The food is printed on this plate. It slides back and forth with its carriage, so mass counts: stay under 0.6 kg. It must be flat and stay flat with 0.5 kg of food on it, since a layer is only 1.5 mm thick.

From the plate's centre: four levelling screws, M3 with button heads on top, stand at (±86, ±83), each inside a 7 mm spring that pushes the plate up from below. A sheet of baking paper, 184 mm in x by 156 mm in y, covers it, held by 19 mm binder clips on the two x edges at y ±54. Shaft couplings pass 116 mm to either side in y.

It gets wet and is wiped daily. Yearly need: 20.

Flatness and low mass point to aluminium sheet. The plate is 186 x 180 x 5 mm in 6061-T6 and weighs 167 cm³ · 2.7 = 452 g; steel of that thickness would weigh 1.3 kg. Taken as a beam over 172 mm, it sags 5 · 172³ / (48 · 69,000 · 1,875) = 0.004 mm under the food.

It is cut by laser, drilled, deburred and anodised black, so it stands daily wiping. The food itself lies on the paper.

The outline is just larger than the paper in x, so the clips grip paper and plate together. In y it runs 12 mm past the paper on each side. That strip holds the four 3.4 mm screw holes, so the screw heads stay clear of the paper. Corners have a 5 mm radius for the hands that wipe it.

CAD program (FreeCAD, mm):

```python
"""Bed plate."""

import FreeCAD as App
import Part
from FreeCAD import Vector

BOTH = (-1, 1)
M3_CLEAR = 3.4
BED_L = 186
BED_W = 180
BED_T = 5
LEVEL_PITCH = (172, 166)


def grid(along_x, along_y, centre=(0, 0)):
    return [(centre[0] + i * along_x / 2, centre[1] + j * along_y / 2) for i in BOTH for j in BOTH]


def holes(shape, d, points):
    """Round holes through the plate."""
    return shape.cut([Part.makeCylinder(d / 2, BED_T + 2, Vector(x, y, -1)) for x, y in points])


plate = Part.makeBox(BED_L, BED_W, BED_T, Vector(-BED_L / 2, -BED_W / 2, 0))
corners = [e for e in plate.Edges if e.BoundBox.ZLength > BED_T / 2]
plate = plate.makeFillet(5, corners)
plate = holes(plate, M3_CLEAR, grid(*LEVEL_PITCH))

result = plate
Part.show(result)
```
